A robot's forearm has a side window through which fitters reach the cables. The window needs a cover.
- The forearm has a flat machined pad, 405 × 69 mm. The datum lies on the pad's centre line, with the pad's middle at (15, 0).
- Window: 140 × 40 mm with round ends, its centre at (52, 0).
- M6 threads at (-147, ±19), (-42, ±19) and (145, 0).
- The forearm drains and is not sealed, so splashes may enter, but weld spatter and fingers may not.
- The arm knocks against fixtures now and then.
- 1,000 a year.

Nothing has to be sealed, so this is a bare plate on a flat pad, without a gasket or a bent rim. I cut it by laser from S235, deburr its edges and paint it.

Knocks set the thickness. The sheet is 4 mm, since it bridges a 40 mm wide opening and should not dent into the cables. The outline, 338 × 66 mm with 20 mm corners, takes in all five threads and overlaps the window by 13 mm along each side. It stays inside the pad all round, so no edge overhangs. The holes are 6.6 mm, enough to absorb the error between a drilled casting and a cut sheet.

The model, in CadQuery:

```python
"""Access plate."""

import cadquery as cq

ACCESS_PLATE = (338, 66, 4)
CORNER_R = 20
SCREW_HOLE = 6.6
SCREWS = [(-147, -19), (-147, 19), (-42, -19), (-42, 19), (145, 0)]

result = (
    cq.Workplane("XY")
    .box(*ACCESS_PLATE, centered=(True, True, False))
    .edges("|Z")
    .fillet(CORNER_R)
    .faces(">Z")
    .workplane(origin=(0, 0, ACCESS_PLATE[2]))
    .pushPoints(SCREWS)
    .hole(SCREW_HOLE)
)
```
